Two servo motors lie in the side of a robot's forearm, and this piece closes the opening over them. A fitter takes it off to reach them.

x runs along the forearm and z across it; heights are measured outward from the flat seat. The opening runs from x 345 to 566 and the forearm is 136 wide. There are eight M4 holes at x 362, 425, 488 and 551, z ±63.3. The motors stand up to 12 above the seat between z −57 and 57, their plugs up to 19, and the head and washer of an M8 screw on the forearm's solid end, at z 3, up to 36.5. At x 566 the forearm's own solid end stands up behind the opening, 41 high, with bevelled shoulders; at x 345 it is about 25 high. The outside should run on flush from both.

It carries no load but knocks from parts in the cell. Dust and oil mist are about, but the room round the motors is open to them anyway: plugs and leads are sealed. Make 3,000 a year.

A knock mustn't reach the motors, and the outside has to carry on a bevelled, tapering section. A cast aluminium A356 shell does both. It comes from a gravity die with a wall of about 4 mm, and only its seat and screw holes are milled.

It is about 219 × 136 mm and 41 high, which leaves 0.8 mm at each end of the opening, measured at the seat. The ends lean 1.2° for draft, so the gap grows to 1.7 mm at the top of the front end. The inside is a plain hollow with sides that lean 3.5°, so the die draws straight out. The front end is left open, as the forearm's solid end closes it.

Along each side a rim nearly 10 mm wide rests on the seat and takes the screws. Their heads are sunk into the bevel, down to 4 mm above the seat, so hardly anything stands out to catch on a part. Each sink is milled on out through the side, 7.5 mm wide and to the same depth. A round one would leave a skin of only 0.7 mm on the cover's side, which a knock can break and the casting's tolerance can use up. The heads still lie about 1 mm inside the face.

CAD program (build123d, mm):

```python
"""Forearm cover. x runs along the forearm and z across it; the seat lies at y = -92, and outward is -y."""

import math
from collections import namedtuple
from functools import cache
from build123d import *

CENTRE = (0, 0)
DRAFT = math.tan(math.radians(1.2))
SHUT_OFF = math.tan(math.radians(3.5))  # the lean of an edge along which the two halves of a mould or die close on each other
STOCK = 3  # on the forearm's machined ends; this cover's seat has 2
LEAD_IN = 0.5
CORD, CORD_GROOVE = 2, (2.7, 1.6)  # O-rings, squeezed by a fifth
Thread = namedtuple("Thread", "pitch clearance head key")
METRIC = {3: Thread(0.5, 3.4, 5.5, 2.5), 4: Thread(0.7, 4.5, 7, 3), 5: Thread(0.8, 5.5, 8.5, 4), 6: Thread(1, 6.6, 10, 5),
          8: Thread(1.25, 9, 13, 6), 10: Thread(1.5, 11, 16, 8), 12: Thread(1.75, 13.5, 18, 10), 16: Thread(2, 18, 24, 14)}
WAYS = {"+X": Vector(1, 0, 0), "-X": Vector(-1, 0, 0), "+Y": Vector(0, 1, 0), "-Y": Vector(0, -1, 0), "+Z": Vector(0, 0, 1), "-Z": Vector(0, 0, -1)}
CUT, KEEP = Mode.SUBTRACT, Mode.INTERSECT


def spot(axis, at, u=0, v=0):
    """The point at that place along an axis; u and v are the other two coordinates, in the order x, y, z."""
    return Vector({"X": (at, u, v), "Y": (u, at, v), "Z": (u, v, at)}[axis[-1]])


def on(way, at, point=CENTRE, spin=0):
    """A place whose z points that way."""
    return Plane(spot(way, at, *point), x_dir=(0, 1, 0) if way[1] == "X" else (1, 0, 0), z_dir=WAYS[way]).location * Rot(0, 0, spin)


def oblong(u0, u1, v0, v1, radius=0):
    return [(u0, v0, radius), (u1, v0, radius), (u1, v1, radius), (u0, v1, radius)]


def mirrored(points):
    """The points, and then their images on the other side of v = 0."""
    return [*points, *((u, -v, *r) for u, v, *r in reversed(points))]


def corners(points, inset=0):
    """Corners (u, v, radius) moved inward by inset: one point for a sharp corner, three along the arc of a round one."""
    flat = [complex(*p[:2]) for p in points]
    hand = math.copysign(1, sum((a.conjugate() * b).imag for a, b in zip(flat, flat[1:] + flat[:1])))
    found = []
    for before, here, after, point in zip(flat[-1:] + flat[:-1], flat, flat[1:] + flat[:1], points):
        come, go = (here - before) / abs(here - before), (after - here) / abs(after - here)
        turn = math.atan2((go / come).imag, (go / come).real)
        left, side = 1j * (come + go) / abs(come + go), math.copysign(1, turn)
        here += left * hand * inset / math.cos(turn / 2)
        radius = max(point[2] - inset * hand * side, 0.5) if point[2:] and point[2] else 0
        reach = radius * abs(math.tan(turn / 2))
        arc = [here - come * reach, here + left * side * radius * (1 / math.cos(turn / 2) - 1), here + go * reach] if radius else [here]
        found.append([(p.real, p.imag) for p in arc])
    return found


def outline(axis, at, points, inset=0):
    """A sketch of lines and corner radii, square to an axis."""
    arcs = [[spot(axis, at, *p) for p in arc] for arc in corners(points, inset)]
    edges = []
    for arc, following in zip(arcs, arcs[1:] + arcs[:1]):
        edges += [Edge.make_three_point_arc(*arc)] if len(arc) == 3 else []
        edges.append(Edge.make_line(arc[-1], following[0]))
    return Face(Wire(edges))


def drafted(axis, points, parting, *stations, inset=0, draft=DRAFT, mode=Mode.ADD):
    """Lofts an outline with draft away from the parting. A station is a place, or (place, further inset) at a bevelled edge."""
    rows = [s if isinstance(s, tuple) else (s, 0) for s in stations]
    loft([outline(axis, at, points, inset + more + abs(at - parting) * draft) for at, more in rows], ruled=True, mode=mode)


def tube(outside, inside, start, end):
    return [(inside, start), (outside, start), (outside, end), (inside, end)]


Flat = namedtuple("Flat", "name way points top floor cutter", defaults=[20])  # a face or pocket within an outline
Bore = namedtuple("Bore", "name way points d top floor cored mouth island", defaults=[0, None, 0])  # a seat has a mouth, with a lead-in; an island stays
Holes = namedtuple("Holes", "name way points d top floor reamed tip", defaults=[False, 0.18])  # tip: the drill's point, per mm of its size
Taps = namedtuple("Taps", "name way points d top floor fine", defaults=[None])
Groove = namedtuple("Groove", "name way points d top floor")  # in a face, for an O-ring of that bore


def pitch_of(taps):
    return taps.fine or METRIC[taps.d].pitch


def drilled_depth(taps):
    return abs(taps.top - taps.floor) + 2 * pitch_of(taps)


def machine(features, frame=Location()):
    """Cuts a table of machined features from the part in hand."""
    for f in features:
        depth = abs(f.top - f.floor)
        if isinstance(f, Flat):
            extrude(frame * outline(f.way, f.floor, f.points), depth, dir=Plane(frame * on(f.way, 0)).z_dir, mode=CUT, clean=False)
            continue
        if isinstance(f, Taps):
            core, deep = f.d - pitch_of(f), drilled_depth(f)
            section = [(f.d, 0), (f.d, -depth), (core, -depth), (core, -deep), (0, -deep - 0.18 * core)]
        elif isinstance(f, Holes):
            section = [(f.d, 0), (f.d, -depth), (0, -depth - f.tip * f.d)]
        elif isinstance(f, Groove):
            section = tube(f.d + CORD + CORD_GROOVE[0], f.d + CORD - CORD_GROOVE[0], -depth, 0)
        elif f.island:
            section = tube(f.d, f.island, -depth, 0)
        elif f.mouth is None:
            section = [(f.d, 0), (f.d, -depth), (0, -depth)]
        else:
            sunk = abs(f.top - f.mouth)
            section = [(f.d + 2 * LEAD_IN, 0), *[(f.d + 2 * LEAD_IN, -sunk)] * (sunk > 0), (f.d, -sunk - LEAD_IN), (f.d, -depth), (0, -depth)]
        tool = Solid.revolve(outline("Y", 0, [(0, 0)] * (section[-1][0] == 0) + [(d / 2, z) for d, z in section]), 360, Axis.Z)
        with Locations(*[frame * on(f.way, f.top, p) for p in f.points]):
            add(tool, mode=CUT, clean=False)


NECK_X, WRIST_X, FORE_HALF, CROWN_Y = 211, 610, 68, -133
HATCH_Y, HATCH = -92, (345, 566)  # the seat of the side cover, and its ends
CROWN = [(-103, FORE_HALF, 7), (-118, 55, 30), (CROWN_Y + 1, 27, 50)]
NECK = [(66, 27, 6), (22, FORE_HALF, 6), (-25, FORE_HALF, 7), (-47, 50, 30), (-65, 26, 20)]
FORE_ROWS = [(NECK_X - STOCK, NECK), (252, NECK), (338, [(64, 25, 6), (16, FORE_HALF, 6), (-96, FORE_HALF, 7), (-106, 54, 30), (-114, 23, 40)]),
             (396, [(62, 24, 6), (13, FORE_HALF, 6), *CROWN]), (WRIST_X + STOCK, [(56, 20, 6), (0, FORE_HALF, 6), *CROWN])]


def fore_section(x, side, inset=0):
    """The forearm's section, ridged at z = 0, where the forearm's own mould parts; this cover's die draws along y."""
    return outline("X", x, [(side[0][0] + 1, 0, 0), *side, (side[-1][0] - 1, 0, 0), *mirrored(side)[len(side):]], inset)


@cache
def forearm_skin():
    with BuildPart() as body:
        loft([fore_section(*row) for row in FORE_ROWS], ruled=True)
        drafted("Z", [(574, 80), (598, -24, 6), (640, -24), (640, 80)], 0, (-80, -3.4), 0, (80, -3.4), mode=CUT)  # slanted mouth of the hose channel
        drafted("Z", oblong(NECK_X - STOCK + 0.1, WRIST_X + STOCK - 0.1, -150, 90), 0, -70, 0, 70, mode=KEEP)
    return body.part


HATCH_SCREWS, HATCH_SEAT = mirrored([(x, 63.3) for x in (362, 425, 488, 551)]), HATCH_Y - 4
HATCH_CUTS = [Flat("seat", "+Y", oblong(HATCH[0] - 30, HATCH[1] + 30, -100, 100, 26), HATCH_Y + 2, HATCH_Y, 50),
              *[Flat("sink for a head", "-Y", oblong(x - 3.75, x + 3.75, math.copysign(59.55, z), math.copysign(75, z), 3.5), -116, HATCH_SEAT, 6)
                for x, z in HATCH_SCREWS],  # open to the side, where a round sink would leave a skin of 0.7
              Holes("screws", "-Y", HATCH_SCREWS, METRIC[4].clearance, HATCH_SEAT, HATCH_Y)]


@cache
def hatch_room():
    with BuildPart() as room:
        loft([fore_section(x, side, 4) for x, side in FORE_ROWS], ruled=True)
        drafted("Y", oblong(HATCH[0] + 4.5, HATCH[1] + 10, -58.2, 58.2, 5), HATCH_Y + 3, HATCH_Y + 3, -140, draft=SHUT_OFF, mode=KEEP)
    return room.part


@cache
def hatch_casting():
    with BuildPart() as part:
        add(forearm_skin())
        drafted("Y", oblong(HATCH[0] + 0.8, HATCH[1] - 0.8, 0.1 - FORE_HALF, FORE_HALF - 0.1, 3), HATCH_Y + 2, HATCH_Y + 2, -140, mode=KEEP)
        add(hatch_room(), mode=CUT)
    return part.part


casting = hatch_casting()
cuts = HATCH_CUTS

with BuildPart() as part:
    add(casting)
    machine(cuts)

result = part.part
```
